180 a year, please, of a short passive link that keeps a robot's shin upright while the leg lifts. It joins two lugs whose pivots are parallel and 29.5 mm apart. Both lugs are 2.9 mm thick, 4 mm in radius, lie in the same plane and have 5 mm bores.

Each lug has to turn freely on a plain nylon sleeve, 4.76 mm across and 6.35 mm long, held by a No. 4 screw (2.84 mm) and nut. The link goes on last, from above, when both lugs are already in place. It swings from about 32 degrees below level to 46 above, and carries up to 6 N of push or pull along its length. The robot is used indoors.

Since both lugs are already in place, the link must drop over them, so it has an open slot at each end. It is a straight PLA bar 8.7 mm wide and 7.4 mm high, printed flat. Its layers then run along its length, the way the 6 N acts.

Each slot is 3.3 mm wide, 0.4 mm more than the lug, and runs 7 mm in from the pivot, 3 mm past the lug's edge. Its mouth is chamfered 0.5 mm to find the lug.

The cheeks are 2.7 mm thick. The left one is drilled to 4.9 mm so that the sleeve can be pushed through; the right one, at 2.9 mm, takes only the screw. Slot and left cheek measure 6 mm against the sleeve's 6.35 mm, so tightening clamps the sleeve and leaves the lug free. All four holes are drilled in one jig, which sets the 29.5 mm.

The model, in FreeCAD:

```python
"""Upper link. Origin on the inner pivot, x along the link."""

import FreeCAD as App
import Part
from FreeCAD import Vector

UPPER_LINK = 29.5
FITTED_HOLE = 2.9  # drilled; places the screw of a pivot
SLEEVE_PASS = 4.9  # drilled in the cheek through which a sleeve is pushed; it doesn't turn there
LEAD_IN, EDGE_BREAK = 0.5, 0.3
LUG_T = 2.9
EYE_R = 3.7
SLOT_W, CHEEK_T = LUG_T + 0.4, 2.7
LINK_HALF, LINK_SLOT = SLOT_W / 2 + CHEEK_T, 7
TO_LEFT = Vector(0, 1, 0)


def slot_mouths(part, floors):
    """The free edges of the faces between which a lug runs; the slots' floors lie at these x."""
    cheeks = [face for face in part.Faces if abs(abs(face.CenterOfMass.y) - SLOT_W / 2) < 0.01]
    return [edge for face in cheeks for edge in face.OuterWire.Edges if all(abs(edge.CenterOfMass.x - x) > 0.01 for x in floors)]


y = -LINK_HALF
outline = Part.Wire([
    Part.LineSegment(Vector(0, y, -EYE_R), Vector(UPPER_LINK, y, -EYE_R)).toShape(),
    Part.Arc(Vector(UPPER_LINK, y, -EYE_R), Vector(UPPER_LINK + EYE_R, y, 0), Vector(UPPER_LINK, y, EYE_R)).toShape(),
    Part.LineSegment(Vector(UPPER_LINK, y, EYE_R), Vector(0, y, EYE_R)).toShape(),
    Part.Arc(Vector(0, y, EYE_R), Vector(-EYE_R, y, 0), Vector(0, y, -EYE_R)).toShape(),
])
link = Part.Face(outline).extrude(TO_LEFT * (2 * LINK_HALF))
for x in (0, UPPER_LINK):
    link = link.cut(Part.makeCylinder(FITTED_HOLE / 2, 2 * LINK_HALF + 2, Vector(x, -LINK_HALF - 1, 0), TO_LEFT))
    link = link.cut(Part.makeBox(2 * LINK_SLOT, SLOT_W, 4 * EYE_R, Vector(x - LINK_SLOT, -SLOT_W / 2, -2 * EYE_R)))
link = link.makeChamfer(LEAD_IN, slot_mouths(link, [LINK_SLOT, UPPER_LINK - LINK_SLOT]))
for x in (0, UPPER_LINK):
    top = Vector(x, LINK_HALF, 0)
    link = link.cut(Part.makeCylinder(SLEEVE_PASS / 2, CHEEK_T, top, -TO_LEFT))
    link = link.cut(Part.makeCone(SLEEVE_PASS / 2 + EDGE_BREAK, SLEEVE_PASS / 2, EDGE_BREAK, top, -TO_LEFT))

result = link
Part.show(result)
```
